A robot's head turns on a vertical spindle and nods on a servo ahead of it. This part carries that servo on the spindle.

Datum: the spindle's axis at its top face, z up, front toward -y.

- Spindle: 23 mm across on top, with four M3 screws on a 14 mm circle, at 45 degrees to the axes.
- Nod servo: its axis runs along x, at y = -67, z = 44.5. The case has a flat rear face at y = -54.5, with M3 threads at x = ±10, z = 20.5 and 40.5, and its lowest point is at z = 12.
- The head's struts swing ±15 degrees about the servo's axis, outside x = ±20.5.

The worst load is a hand on the crown with the head nodded forward: 100 N straight down at y = -119. Fifty a year, indoors, hidden inside the head.

One horizontal face and one upright face make an L, so I cut it from sheet and bend it once. Mild steel 3 mm thick, zinc plated, is enough for a hidden indoor part.

The foot lies on the spindle and runs forward; the upright stands against the servo's rear face and ends at z = 47.5, 7 mm above the upper screws. All eight holes are 3.4 mm, which leaves a little room to align the servo.

The width is 33 mm. The struts swing outside x = ±20.5, so 4 mm stay free on each side.

The foot is most loaded where it leaves the spindle's edge, at y = -11.5. The hand's lever to that line is 107.5 mm: 100 x 107.5 = 10,750 N mm. On a section of 33 x 3 mm that makes 10,750 / 49.5 = 217 MPa, just under the yield of 235. In 2 mm sheet it would be 489 MPa, and the foot would stay bent.

CAD program (build123d, mm):

```python
"""Neck bracket."""

import math
from build123d import *

SPINE_Y = -5  # column and neck
SHEET = 3  # forks and brackets, bent at a radius of one thickness
MEDIUM = dict(nose=12.5, tail=32.5, w=25, h=35, horn=22.5, side=(-24, -4), across=10)
HORN_PCD = 14
FORK_W = 28
SPINDLE_L = 22.5
NECK_PLATE_Z = 1403
NECK_PLATE_TOP = NECK_PLATE_Z + SHEET
NOD_Y, NOD_Z = -72, 1473  # close behind the face, so that the chin swings back and clears the chest at any yaw
CLEAR = {2: 2.4, 3: 3.4, 4: 4.5, 5: 5.5, 6: 6.6, 8: 9, 2.2: 2.5, 2.9: 3.3}  # clearance holes
SIDES = (1, -1)
FAR = 700


def sin(degrees):
    return math.sin(math.radians(degrees))


def cos(degrees):
    return math.cos(math.radians(degrees))


def both(*points):
    """Each point and its twin on the other side."""
    return [(s * p[0], *p[1:]) for p in points for s in SIDES]


def circle(d, start=45, at=(0, 0)):
    return [(at[0] + d / 2 * cos(start + 90 * k), at[1] + d / 2 * sin(start + 90 * k)) for k in range(4)]


def rod(d, a, b):
    return Solid.make_cylinder(d / 2, (Vector(b) - Vector(a)).length, Plane(a, z_dir=Vector(b) - Vector(a)))


def cut(*shapes):
    add(shapes, mode=Mode.SUBTRACT)


def bore(d, points, z=(-FAR, FAR)):
    """Holes along z."""
    cut(*(rod(d, (*p, z[0]), (*p, z[1])) for p in points))


def strip(points, t):
    """The section of bent sheet along its middle line."""
    with BuildSketch() as sketch:
        with BuildLine():
            FilletPolyline(*points, radius=1.5 * t)
        trace(line_width=t)
    return sketch.sketch


HORN = circle(HORN_PCD)
NECK_FOOT = NECK_PLATE_TOP + SPINDLE_L
NOD_SCREWS = both(*((MEDIUM["across"], NOD_Z + z) for z in MEDIUM["side"]))

y, top = NOD_Y + MEDIUM["w"] / 2 + SHEET / 2 - SPINE_Y, NOD_Z + MEDIUM["side"][1] + 7 - NECK_FOOT
with BuildPart() as bracket:
    extrude(Plane.YZ * strip([(y, top), (y, SHEET / 2), (FORK_W / 2, SHEET / 2)], SHEET), amount=MEDIUM["h"] / 2 - 1, both=True)
    bore(CLEAR[3], HORN)
    cut(*(rod(CLEAR[3], (x, -FAR, z - NECK_FOOT), (x, 0, z - NECK_FOOT)) for x, z in NOD_SCREWS))

result = bracket.part
```
